- Job: carries a servo motor's rotor, brake hub and encoder, and drives the machine at 3,000 rpm.
- Datum: the motor's mounting face, z = 0, positive to the rear.
- Machine end: 19 h6, from z = -55 to -5; key 6 x 40 centred at z = -31; M6 thread.
- Seal: on 20 mm, z = -3 to 4.
- Front bearing: bore 20, z = 7 to 21, held both ways; circlip in front.
- Rotor cores and two balance rings: bore 26, together z = 31 to 127, pressed on from the rear.
- Brake hub: bore 22, z = 177 to 195; key 6 x 14; circlip behind.
- Rear bearing: bore 17, z = 207 to 219, against a shoulder.
- Encoder: 1:10 cone, 9 mm at z = 228, 14 long; M4 thread.
- Loads: 18 N m peak; 600 N across at z = -31.
- 10,000 a year.

Everything behind the rotor goes on from the rear, and the flange's parts from the front. So the shaft is thickest at one collar, 30 mm across and 6 wide, and steps down both ways from it. That form is turned from C45 bar. The core seat is knurled, and the other seats are ground.

The collar stops the first balance ring. The core seat is 26.06 mm, a press fit in the 26 bores. The bearing seats are 0.01 mm over size. Each step has a lead-in and a flat shoulder.

The seal has its own track, from z = -5 to the front circlip's groove, 19.98 mm across at most. If the front bearing's 20.01 mm seat ran on forward, the bearing would be pressed over the track and could score it. Its bore is 19.99 mm at the smallest, so it passes the track without force, and its own rounded edge leads it onto the seat behind the groove.

Untreated C45 is below 25 HRC, where a lip needs 45. So the track is induction-hardened to at least 45 HRC from z = -4 to 4, under the whole seal, and then ground without spiral marks. The hardening stops short of the circlip's groove, whose sharp corners could crack in the quench.

One weak place is the inner end of the front keyway, which is 3.5 mm deep. The belt acts 20 mm away, so bending is 12 N m. On a plain 15.5 mm bar that gives 33 MPa, with 25 MPa of torsion: 54 MPa combined, where C45 yields above 300.

The belt's bending also reverses at every turn, and it is larger at the front circlip's groove, 38 mm from the belt: 23 N m on 19 mm, or 34 MPa. Even trebled by the groove's sharp corners that is about 100 MPa, where C45 endures over 200 in reversed bending.

Both threaded ends have 60° centres, so the seats can be ground true to one axis.

The part in CadQuery (millimetres):

```python
"""Shaft."""

import math
import cadquery as cq

LEAD_IN = 0.5
FLANGE_T = 12
PILOT_H = 5
HOUSING_L = 140
PLATE_T = 7
BRAKE_HOUSING_L = 60
PLATE_Z = FLANGE_T + HOUSING_L
BRAKE_Z = PLATE_Z + PLATE_T
REAR_Z = BRAKE_Z + BRAKE_HOUSING_L
ENCODER_Z = REAR_Z + PLATE_T
FRONT_BEARING = (20, 47, 14)
REAR_BEARING = (17, 40, 12)
FRONT_BEARING_Z = 7
FRONT_SHOULDER_Z = FRONT_BEARING_Z + FRONT_BEARING[2]
REAR_BEARING_Z = REAR_Z - REAR_BEARING[2]
FRONT_CLIP = (19, 1.3, 1.2, 24)
HUB_CLIP = (21, 1.3, 1.2, 26.5)
STACK_Z = 35
CORE_BORE = 26
BALANCE_T = 4
CORE_FIT, SEAT_FIT, KEY_FIT = 0.06, 0.01, 0.02  # interference of the knurled core seat, the k5 bearing seats and the P9 keyways
BRAKE_HUB_Z = BRAKE_Z + 18
BRAKE_HUB_L = 18
BRAKE_SEAT_D = 22
ENCODER_SHAFT_D = 9
TAPER = 1 / 10
TAPER_L = 14
SHAFT_D, SHAFT_OUT, SHAFT_END = 19, 55, ENCODER_Z + 16
SEAL_TRACK_D, SEAL_TRACK_END = 19.98, FRONT_BEARING_Z - 1  # clears the bearing's bore, and ends in the circlip's groove; 45 HRC from z = -4 to 4
KEY_W = 6
KEYWAY_DEEP = 3.5
KEYWAYS = ((-31, 40), (BRAKE_HUB_Z + BRAKE_HUB_L / 2, 14))  # middle and length
SHAFT_STEPS = ((SHAFT_D, -PILOT_H), (SEAL_TRACK_D, SEAL_TRACK_END), (FRONT_BEARING[0] + SEAT_FIT, FRONT_SHOULDER_Z), (26, 25), (30, STACK_Z - BALANCE_T),
               (CORE_BORE + CORE_FIT, 128), (25, BRAKE_HUB_Z), (BRAKE_SEAT_D, REAR_BEARING_Z),
               (REAR_BEARING[0] + SEAT_FIT, ENCODER_Z - 2), (ENCODER_SHAFT_D, SHAFT_END))  # diameter and where it ends
SHAFT_GROOVES = ((FRONT_CLIP, FRONT_BEARING_Z - FRONT_CLIP[1]), (HUB_CLIP, BRAKE_HUB_Z + BRAKE_HUB_L))
SHAFT_THREADS = ((6, 16), (4, 10))  # size and depth, front and rear
PITCH = {3: 0.5, 4: 0.7, 5: 0.8, 6: 1}


def tan(degrees):
    return math.tan(math.radians(degrees))


def turned(points):
    """The solid that is revolved about z, through points (r, z)."""
    return cq.Workplane("XZ").polyline(points).close().revolve(360, (0, 0, 0), (0, 1, 0))


def drill_depth(d, thread):
    return thread + 3 * PITCH[d]


def blind_thread(d, depth):
    """The room of a tapped hole that goes down from z = 0, with its centre, its core hole and the drill's point."""
    core, floor = (d - PITCH[d]) / 2, -drill_depth(d, depth)
    return turned([
        (0, 0), (d / 2 + 0.5, 0), (d / 2, -0.5 / tan(30)),  # centre for grinding
        (d / 2, -depth), (core, -depth), (core, floor), (0, floor - core * tan(31)),
    ])


def shaft_line():
    """The shaft's outline from its front end to its rear end, with a lead-in and a flat shoulder at every step, and the encoder's cone."""
    line, start, before = [], -SHAFT_OUT, 0
    for (d, end), (after, _) in zip(SHAFT_STEPS, (*SHAFT_STEPS[1:], (0, 0))):
        first, last = (min(LEAD_IN, 0.3 * max(d - other, 0)) for other in (before, after))
        line += [(d / 2 - first, start), (d / 2, start + first), (d / 2, end - last), (d / 2 - last, end)]
        start, before = end, d
    cone = [(ENCODER_SHAFT_D / 2, SHAFT_END - TAPER_L), ((ENCODER_SHAFT_D - TAPER * TAPER_L) / 2, SHAFT_END)]
    return list(dict.fromkeys(line[:-2] + cone))


part = turned([(0, -SHAFT_OUT), *shaft_line(), (0, SHAFT_END)])

for clip, z in SHAFT_GROOVES:
    groove = cq.Workplane("XY", origin=(0, 0, z)).circle(clip[3] / 2).circle(clip[0] / 2).extrude(clip[1])
    part = part.cut(groove)

for (z, length), d in zip(KEYWAYS, (SHAFT_D, BRAKE_SEAT_D)):
    keyway = (
        cq.Workplane("YZ", origin=(d / 2 - KEYWAY_DEEP, 0, z))
        .slot2D(length, KEY_W - KEY_FIT, 90)
        .extrude(KEY_W)
    )
    part = part.cut(keyway)

front, rear = SHAFT_THREADS
part = part.cut(blind_thread(*front).rotate((0, 0, 0), (1, 0, 0), 180).translate((0, 0, -SHAFT_OUT)))
part = part.cut(blind_thread(*rear).translate((0, 0, SHAFT_END)))

result = part
```
